Two ABS side plates, 1.5 mm thick, carry a swivelling propeller motor above a box lid. This part ties them together at the bottom and to the lid. Heights count from the lid's top, lengths from the plates' aft edge.

- The plates' inner faces are 26.6 mm apart at the lid and lean inwards by 7° each. Each has a slot 3.2 mm wide and 2.1 mm high at the lid, centred at 5.2 mm.
- The lid is polypropylene, to which glue holds poorly. With its backing plate it is 3.4 mm thick and has 2.4 mm holes on the centre line at 5.2 and 23.7 mm. No water may pass them.
- A connector, 12.5 x 10.2 mm, lies on top, from 16.2 to 28.7 mm.
- Loads: 2.1 N of thrust 88 mm up, up to 45° either side of forwards; 0.15 N m about the vertical with the steering stalled.
- Room: 34 mm long, 30 mm high.
- Quantity: one.

ABS can be solvent-cemented to the ABS plates, and a printed block needs no tool for a single piece. Since glue won't hold on the lid, screws from below do.

The block is 29 mm long, just enough to carry the connector, and 12 mm high. Its sides follow the plates' 7° with 0.05 mm left for cement. A tenon 3 mm wide and 2 mm high passes through each plate and ends flush, which sets the plates while the cement dries.

At 45° the thrust puts about 10 N on the aft screw. The stalled steering adds at most 8 N across each, as they stand 18.5 mm apart. The 1.8 mm pilots are 9.8 mm deep, enough for 2.2 x 13 mm tapping screws.

Each pilot is countersunk to 6.4 mm at the sole. A 2 x 1.5 mm O-ring sits there and is squeezed by 20% between cone, screw and lid, so the holes stay tight.

The model, in build123d:

```python
"""Pylon foot. It stands on z = 0, the lid's top, between the two plates; +x points forwards, and the plates' aft edge lies at x = -60.7."""

from math import radians, tan
from build123d import *

FLOAT_D = 60
ROD_D = 8
ROD_Z = FLOAT_D / 2
TUB_Z, TUB_H = ROD_Z + ROD_D / 2, 46
GASKET_T = 4.5
GASKET_SQUEEZE = 0.9
LID_T = 1.4
LID_Z = TUB_Z + TUB_H - GASKET_SQUEEZE + GASKET_T + LID_T
STEER_X = -48.5
PLATE_T, PLATE_LEAN = 1.5, 7
PLATE_HEAD = 35
PLATE_HEAD_Y, PLATE_HEAD_Z = 6.2, 143  # inner edge of its head
BEAD_X = (-55.5, -20)
FOOT_L, FOOT_H = 29, 12  # a block between the plates' feet, screwed down through the lid, since glue holds poorly on polypropylene
FOOT_SCREW_X = (-55.5, -37)
FOOT_PILOT = 1.8
FOOT_PILOT_DEPTH = 9.8
FOOT_RING_SEAT = 6.4
BEARER_GLUE = 0.05
TENON = 3
TENON_H = 2
TENON_LEAD = 0.4
SERVO_MID = 5.3  # output axis to the middle of the case
PYLON_X = STEER_X + SERVO_MID
PYLON_AFT = PYLON_X - PLATE_HEAD / 2


def plate_y(z):
    """Centre line to a pylon plate's inner face at height z, counted so that the lid's top lies at LID_Z."""
    return PLATE_HEAD_Y + (PLATE_HEAD_Z - z) * tan(radians(PLATE_LEAN))


head, sole = (plate_y(z) - BEARER_GLUE for z in (LID_Z + FOOT_H, LID_Z))
with BuildPart() as foot:
    with BuildSketch(Plane.YZ.offset(PYLON_AFT)):
        Polygon((-head, FOOT_H), (-sole, 0), (sole, 0), (head, FOOT_H), align=None)
    extrude(amount=FOOT_L)
    with BuildSketch() as tenons:
        with Locations((BEAD_X[0], 0)):
            Rectangle(TENON, 2 * (plate_y(LID_Z + TENON_H) + PLATE_T))
        chamfer(tenons.vertices(), TENON_LEAD)
    extrude(amount=TENON_H)
    with Locations(*[Location((x, 0, 0), (180, 0, 0)) for x in FOOT_SCREW_X]):
        CounterSinkHole(FOOT_PILOT / 2, FOOT_RING_SEAT / 2, FOOT_PILOT_DEPTH, counter_sink_angle=90)

result = foot.part
```
